This arm joins a tube bender's toothed bar to the crossbar that pushes the tube. Datum: the arm's back face, x forward, z up from the bar's top, in mm. The bar, 10 wide and 12 high, comes in from behind, ends at x = 14.5 and pushes there with up to 4.1 kN. The crossbar, 24 × 6, lies across at x = 91.5, underside at z = 15; the tube pushes it back at the level z = 0. An M8 wing screw with a 15 washer clamps it from above. An L-shaped plate, 33 wide, closes the arm below at z = −12.05 and in front at x = 18.5, up to z = 11. Its M3 screws enter at z = 3.5 in front and at x = 6, y = ±10.5 below. The arm passes over a former, so ahead of x = 25 nothing may hang below z = 13. Keep it light. Outdoor use; 8,000 yearly.

The thrust runs about 22 mm below the middle of the arm, so bending decides the section. At 4.1 kN the moment is 91 N·m.

The arm is an inverted channel 33 mm wide, with 3 mm sides and a roof of 2.5 mm at its thinnest. Hollowing it saves weight. Its weakest section sees about 600 MPa in bending and 32 in compression, against a yield of about 800 for tempered 42CrMo4. Investment casting makes the hollow and the fillets in one piece; chrome keeps off the rain.

The bar's end pushes on a 4 mm wall at the front of a slot 10.3 mm wide. In the slot's roof only a 6 mm wide rail is milled, to 0.05 mm above the bar, which keeps the arm level without machining the whole roof.

In front the arm widens to a 45 mm pad. A shoulder behind the crossbar takes the thrust. The tube pushes about 18 mm below the shoulder's middle, though, which tips the crossbar's front edge down, and the wing screw, 12 mm ahead of the rear edge, has to hold it: 4.1 kN × 18 / 12 = 6.2 kN. An M8 screw of class 4.8 bears about 11 kN, so take no weaker one. The same 74 N·m bends the pad's root, 45 × 4.4 mm, to about 510 MPa, which it stands.

The part in FreeCAD (millimetres):

```python
"""Moving adapter."""

import math

import FreeCAD as App
import Part
from FreeCAD import Vector

PLAY, FIT = 0.15, 0.05  # a side: round the bar, and at the machined faces that keep it and the arm level
WING_HOLE = 9
STOCK = 0.5
BAR_W = 10
BAR_H = 12
BAR_END = 233
CROSS_X = 310
CROSS_Z = 15
CROSS_W = 24
CROSS_T = 6
LEG_X, LEG_L, ARM_W, ARM_TOP, CREASE_X, PAD_W, PAD_T = 218.5, 18.5, 33, 27, 282, 45, 4.4
RAIL_W, RAIL_L = 6, 13.5  # in the roof of the arm's slot; it bears on the bar
FLUTE_Y, FLUTE_W, FLUTE_L, FLUTE_Z = 7.5, 8.5, 10, 5
KEEPER_T, KEEPER_R, KEEPER_TOP, KEEPER_SCREW_Z = 4, 3.5, 11, 3.5
FOOT_X, FOOT_Y, KEEPER_TAPPED, KEEPER_DRILLED = 6, 10.5, 7, 9  # two more screws from below, beside the slot, carry the arm's overhang
STEEL_WALL = 3  # where the arm is hollow below
CROSS_TOP = CROSS_Z + CROSS_T
SLOT_W = BAR_W + 2 * PLAY
SLOT_Z = -BAR_H - FIT


def outline(points, radii):
    """A polygon with a radius, or 0, at each corner."""
    points = [Vector(x, y, 0) for x, y in points]
    corners = []
    for i, (corner, radius) in enumerate(zip(points, radii)):
        back = (points[i - 1] - corner).normalize()
        ahead = (points[(i + 1) % len(points)] - corner).normalize()
        half = back.getAngle(ahead) / 2
        inward = (back + ahead).normalize()
        setback = radius / math.tan(half)
        middle = corner + inward * (radius / math.sin(half) - radius)
        corners.append((corner + back * setback, middle, corner + ahead * setback))
    edges = []
    for i, (start, middle, end) in enumerate(corners):
        edges.append(Part.LineSegment(corners[i - 1][2], start).toShape())
        if radii[i]:
            edges.append(Part.Arc(start, middle, end).toShape())
    return Part.Face(Part.Wire(edges))


def symmetric(half, radii):
    """An outline mirrored about the x axis."""
    return outline([(x, -y) for x, y in half] + half[::-1], radii + radii[::-1])


def pocket(x0, x1, width, mouth, floor, y=0):
    """A rounded hollow of an investment casting."""
    hollow = Part.makeBox(x1 - x0, width, abs(mouth - floor), Vector(x0, y - width / 2, min(mouth, floor)))
    upright = [e for e in hollow.Edges if abs(e.tangentAt(e.FirstParameter).z) > 0.99]
    hollow = hollow.makeFillet(2.5, upright)
    around_floor = [e for e in hollow.Edges if all(abs(v.Z - floor) < 1e-4 for v in e.Vertexes)]
    return hollow.makeFillet(1.5, around_floor)


def drilled(d, depth, at, along):
    """A blind hole with the drill's point."""
    hole = Part.makeCylinder(d / 2, depth, at, along)
    return hole.fuse(Part.makeCone(d / 2, 0, 0.3 * d, at + along * depth, along))


def moving_casting():
    """Origin: its back face, at the top of the bar."""
    crease, shoulder, end, pad = CREASE_X - LEG_X, CROSS_X - CROSS_W / 2 - LEG_X, CROSS_X + CROSS_W / 2 - 1 - LEG_X, CROSS_TOP + PAD_T
    lip_x, lip_z = LEG_L + KEEPER_T + 1.5, KEEPER_TOP + 0.3
    side = outline(
        [(0, SLOT_Z), (LEG_L, SLOT_Z), (LEG_L, lip_z), (lip_x, lip_z), (lip_x, CROSS_Z), (end, CROSS_Z), (end, pad), (crease, pad), (0, ARM_TOP)],
        [1.2, KEEPER_R + 0.2, 0.3, 1.5, 1.5, 1.2, 1.2, 10, 2.5],
    )
    side.rotate(Vector(0, 0, 0), Vector(1, 0, 0), 90)
    side.translate(Vector(0, PAD_W, 0))
    plan = symmetric([(-5, ARM_W / 2), (crease, ARM_W / 2), (shoulder - 3, PAD_W / 2), (end + 5, PAD_W / 2)], [0, 5, 15, 0])
    plan.translate(Vector(0, 0, -40))
    arm = side.extrude(Vector(0, -2 * PAD_W, 0)).common(plan.extrude(Vector(0, 0, 80)))
    # the edges where the two flanks meet the faces that run across, without the upright ones where a flank bends
    flank_edges = [
        e
        for e in arm.Edges
        if abs(e.tangentAt(e.FirstParameter).y) < 0.99
        and (not lip_x + 1 < e.CenterOfMass.x < end - 1 or e.BoundBox.ZLength < 5)
    ]
    arm = arm.makeFillet(1, flank_edges)
    # the two grooves down the back
    for y in (FLUTE_Y, -FLUTE_Y):
        arm = arm.cut(pocket(-FLUTE_L, FLUTE_L, FLUTE_W, ARM_TOP + 1, FLUTE_Z, y))
    arm = arm.cut(pocket(LEG_L + 0.1, shoulder - STEEL_WALL, ARM_W - 2 * STEEL_WALL, 0, pad - STEEL_WALL + 0.5))
    # crossbar's seat
    arm = arm.cut(Part.makeBox(CROSS_W, 2 * PAD_W, 10, Vector(shoulder, -PAD_W, CROSS_TOP - 10)))
    arm = arm.cut(Part.makeCylinder(WING_HOLE / 2, 10, Vector(CROSS_X - LEG_X, 0, CROSS_TOP)))
    # slot for the bar's end
    slot_l = BAR_END - LEG_X
    arm = arm.cut(Part.makeBox(2 * slot_l, SLOT_W, 20, Vector(-slot_l, -SLOT_W / 2, STOCK - 20)))
    r = RAIL_W / 2
    x0, x1 = STOCK + r, RAIL_L - r
    rail = Part.Wire([
        Part.LineSegment(Vector(x0, -r, -STOCK), Vector(x1, -r, -STOCK)).toShape(),
        Part.Arc(Vector(x1, -r, -STOCK), Vector(x1 + r, 0, -STOCK), Vector(x1, r, -STOCK)).toShape(),
        Part.LineSegment(Vector(x1, r, -STOCK), Vector(x0, r, -STOCK)).toShape(),
        Part.Arc(Vector(x0, r, -STOCK), Vector(x0 - r, 0, -STOCK), Vector(x0, -r, -STOCK)).toShape(),
    ])
    return arm.fuse(Part.Face(rail).extrude(Vector(0, 0, 2 * STOCK))).removeSplitter()


def keeper_screws():
    """Where the keeper's screws enter the moving adapter, and the way that each runs."""
    return [
        (Vector(LEG_L, 0, KEEPER_SCREW_Z), Vector(-1, 0, 0)),
        *[(Vector(FOOT_X, side * FOOT_Y, SLOT_Z), Vector(0, 0, 1)) for side in (1, -1)],
    ]


arm = moving_casting()
# the rail is milled to its depth from the keeper's seat
arm = arm.cut(Part.makeBox(2 * (BAR_END - LEG_X), SLOT_W, 1, Vector(LEG_X - BAR_END, -SLOT_W / 2, FIT - 1)))
for d, depth in (3, KEEPER_TAPPED), (2.5, KEEPER_DRILLED):  # M3
    for at, along in keeper_screws():
        arm = arm.cut(drilled(d, depth, at, along))

result = arm.removeSplitter()
Part.show(result)
```
